The sliding door of a small CNC lathe has a window through which the operator watches the cut. This pane is the layer that has to stop a thrown chuck jaw, as ISO 23125 asks in its class B2.

- Opening in the door's 3 mm steel skin: 248 mm wide, 495 mm high.
- Worst case: a jaw of 0.3 kg leaves the chuck from 55 mm radius at 5,000 rpm.
- A 4 mm toughened glass pane covers the work side and keeps chips off. A rubber gasket, 2 mm when squeezed, lies on each face of the pair.
- A rim and a clamping sheet hold the layers all round. The pane may reach up to 40 mm past the opening on every side.
- Between the skin and the fixed wall that the door slides past there are 30 mm. The clamping sheet with its screw heads takes 5 mm, and 5 mm must stay free.
- Clear view; coolant and oily air up to 35 °C.
- Quantity: 120 a year.

The jaw leaves at 524 rad/s × 0.055 m = 29 m/s and carries 0.5 × 0.3 × 29² = 126 J. The test for class B2 is far harder: its projectile of 1.25 kg at 63 m/s carries 0.5 × 1.25 × 63² = 2,480 J, and the pane has to stop that. Polycarbonate takes such a blow by bending and stretching, where glass or acrylic would break. The glass in front only guards it from chips.

Glass, gaskets, clamp and running clearance use 18 of the 30 mm, so up to 12 mm is free. The pane is 10 mm thick. Whether that stops the projectile of class B2 is still to be tested, with the pane in its frame.

A blow that bulges the pane also pulls its edges inward, and it must not slip out of its frame. It therefore laps the opening by 26 mm on every side, which makes it 300 x 547 mm.

The outline is milled from sheet, because a laser would char the edge. The corners are rounded to 6 mm. There are no holes: the clamp holds the pane by its faces, so no crack can start at a screw.

The model, in build123d:

```python
"""Window pane, where it stands in the machine with the door shut: x from the left wall, y from the front panel toward the work, z from the floor."""

from build123d import *

T = 2  # squeezed gasket between the skin and the pane
DOOR_Y = 45
DOOR_T = 3
WINDOW, PANE_T, PANE_LAP = (823, 1071, 1055, 1550), 10, 26
PANE_Y = DOOR_Y + DOOR_T + T
X, Y, Z = Vector(1, 0, 0), Vector(0, 1, 0), Vector(0, 0, 1)


def across(axis, at):
    return {"X": Plane.YZ.offset(at), "Y": Plane.XZ.offset(-at), "Z": Plane.XY.offset(at)}[axis]


def along(axis):
    return {"X": X, "Y": Y, "Z": Z}[axis]


def rect(a0, a1, b0, b1, grow=0):
    """Its edges are numbered: 0 low in b, 1 high in a, 2 high in b, 3 low in a."""
    return [(a0 - grow, b0 - grow), (a1 + grow, b0 - grow), (a1 + grow, b1 + grow), (a0 - grow, b1 + grow)]


def prism(axis, outline, start, end, mode=Mode.ADD, r=0):
    """r rounds all corners of the outline; a corner's third number rounds that one."""
    with BuildSketch(across(axis, start)) as section:
        Polygon(*[tuple(corner)[:2] for corner in outline], align=None)
        if r:
            fillet(section.vertices(), r)
        for a, b, radius in (corner for corner in outline if len(corner) > 2):
            fillet(section.vertices().sort_by_distance((a, b))[0], radius)
    extrude(section.sketch, end - start, dir=along(axis), mode=mode)


with BuildPart() as pane:
    prism("Y", rect(*WINDOW, PANE_LAP), PANE_Y, PANE_Y + PANE_T, r=6)

result = pane.part
```
